- Holds a satellite antenna with a built-in compass above a drone's arm. Datum: the top of the saddle on the arm.
- Saddle: an upright 11 mm bore, with an M3 set screw from the side 3.5 mm below the datum.
- Antenna: 48 g, 62 mm across. Its foot has an 11 mm socket, 9.5 mm deep, with a flat 4.75 mm from the axis.
- The compass must always face the same way after refitting.
- The canopy beside it rises 50 mm above the datum; the antenna should clear that by 10 mm.
- A 2.5 mm cable with a small plug, under 7 mm across, runs from the antenna down into the arm.
- Outdoors, in rain. 300 a year.

A hollow turned post meets all of this. I take 6061 bar of 16 mm and make it 61 mm between its shoulders, which lifts the antenna 11 mm over the canopy.

Both ends are spigots, 10.95 mm across and 9 mm long, so they slide into the 11 mm seats while the shoulders, 2.5 mm wide, carry the load. The 7 mm bore passes the cable with its plug on, and at the flats it leaves 1.2 mm of wall.

Heading comes from a flat on each spigot, 4.7 mm from the axis. Both lie in one plane: the saddle's screw presses on the lower one, and the antenna's socket fits only over the upper one. The antenna is glued there, once its cable is through the bore, as nothing else would keep it from lifting off; after that, post and antenna come off together at the saddle's screw. With the screw on its flat, the compass faces the same way as before. The post is anodised against the weather.

The part in OpenSCAD (millimetres):

```openscad
// Disc stem.

$fn = 96;

DISC_STEM_D = 16;
DISC_STEM = 61;
STEM_BORE = 7;
STEM_SEAT = 11;
STEM_PLAY = 0.05;
STEM_END = 9;
STEM_FLAT = 4.7;

eps = 0.01;

STEM_D = STEM_SEAT - STEM_PLAY;
STEM_TIP = [[STEM_D - 1, -STEM_END], [STEM_D, 0.5 - STEM_END], [STEM_D, 0]];
wide = DISC_STEM_D;
length = DISC_STEM;

end = concat([[STEM_BORE, -STEM_END]], STEM_TIP, [[wide, 0]]);

// A turned shape from its diameters and their places along the axis.
module turned(profile) {
    rotate_extrude()
        polygon([for (p = profile) [p[0] / 2, p[1]]]);
}

difference() {
    turned(concat(end, [for (i = [len(end) - 1 : -1 : 0]) [end[i][0], length - end[i][1]]]));
    for (z = [-STEM_END - eps, length])
        translate([-STEM_SEAT / 2, STEM_FLAT, z])
            cube([STEM_SEAT, STEM_SEAT, STEM_END + eps]);
}
```
